The front of a furnace cabinet needs a removable cover plate. We build 20 cabinets a year.

The opening in the aluminium frame is 640 mm wide and 780 high. Datum is its middle, on the frame's front face. In each corner a bracket offers an M5 thread, 17 in from both edges of the opening, and a flat seat 5 mm behind the datum face. Nothing may stand proud of the frame except low screw heads.

Behind the plate we will weld three stiffening angles, 480 long and 16 wide, at y = 373, 0 and -373, an air baffle across the width at y = -105, and an M6 earth stud. The baffle's rear edge ends 1 mm in front of the steel tray that carries the furnace. People lean on it and kick it. It is seen, wiped and lifted off by its edges, so these must not cut. The cabinet is warm inside.

This is a flat sheet that lies inside the frame, so the frame protects its edges.

I take 2 mm DC01. It can be welded to angles, baffle and stud without burning through, and the angles stiffen it across. Upright, the sheet alone spans 746 mm between the screws, but after 1 mm the baffle meets the tray and backs it. A lean of 300 N halfway between baffle and upper screws, carried by a strip 380 wide, then bends it in by about 8 mm at 108 MPa. DC01 yields at 140 or more, so it springs back, and the plate itself needs no folds. Kicks land mostly below the baffle, where the span is only 268 mm and the same strip reaches 140 MPa at about 600 N. A hard kick exceeds that and can leave a dent. A badly dented plate is replaced, as only four screws hold it. On the seats its outer face ends 3 mm behind the frame's.

A gap of 1 mm all round makes it 638 x 778. That takes up the frame's tolerance and still looks closed. The corners have a 1 mm radius. But no finger gets into a gap of 1 mm, and with the face only 3 mm deep a fixed handle would stand proud of the frame. So the plate has two M5 threads for pulls, at x = -200 and 200 and y = 373, where the upper angle backs the sheet. The blank has their core holes of 4.2. Once the angle is welded on, these are drilled on through it, and both are tapped together. That gives 4 mm of thread, or five turns.

To take the plate off, undo the two lower screws, M5 x 12, and turn them five turns into these threads. Their heads then stand 8 mm off the plate, enough for the fingertips. Hold the plate by them while the upper screws come out, then tip it forward on its lower edge until both hands hold its edges. With all that is welded on it weighs about 9 kg, but the frame carries that until it is lifted. In use the threads are empty, and nothing stands proud.

Four holes of 5.5 for the M5 screws lie 606 x 746 apart, straight over the brackets' threads.

The blank is laser-cut. Its edges are brushed round, and it is powder coated once everything is welded on, with the earth stud masked and the two threads plugged.

The model, in FreeCAD:

```python
"""Front panel."""

import FreeCAD as App
import Part
from FreeCAD import Vector

CAB_W = 720
BAR = 40  # profile 40 x 40, slot 8
CROSS_L = CAB_W - 2 * BAR
FRAME_LOW, FRAME_TOP = 95, 955
LOW_RAIL_Z = FRAME_LOW + BAR / 2
TOP_RAIL_Z = FRAME_TOP - BAR / 2
FULL_H = TOP_RAIL_Z - LOW_RAIL_Z - BAR
SHEET_T = 2
PANEL_GAP, PANEL_SCREW_IN = 1, 17
PULL_X, PULL_CORE = 200, 4.2  # two of the panel's own screws go in here as pulls, as no finger gets into the gap
PANEL_R = 1
Z = Vector(0, 0, 1)
CLEAR = {3: 3.4, 4: 4.5, 5: 5.5, 6: 6.6, 8: 9}


def corners(w, h, z=0):
    return [Vector(x * w / 2, y * h / 2, z) for x in (-1, 1) for y in (-1, 1)]


def drill(shape, points, d, depth, way=-Z):
    return shape.cut([Part.makeCylinder(d / 2, depth, p, way) for p in points])


def panel(w, h):
    """A panel for an opening w x h, its outer face on z = 0."""
    blank_w, blank_h = w - 2 * PANEL_GAP, h - 2 * PANEL_GAP
    blank = Part.makeBox(blank_w, blank_h, SHEET_T, Vector(-blank_w / 2, -blank_h / 2, -SHEET_T))
    blank = blank.makeFillet(PANEL_R, [e for e in blank.Edges if e.BoundBox.ZLength > SHEET_T / 2])
    return drill(blank, corners(w - 2 * PANEL_SCREW_IN, h - 2 * PANEL_SCREW_IN), CLEAR[5], SHEET_T)


pulls = [Vector(x, FULL_H / 2 - PANEL_SCREW_IN, 0) for x in (-PULL_X, PULL_X)]
result = drill(panel(CROSS_L, FULL_H), pulls, PULL_CORE, SHEET_T)  # tapped M5 together with the upper angle
Part.show(result)
```
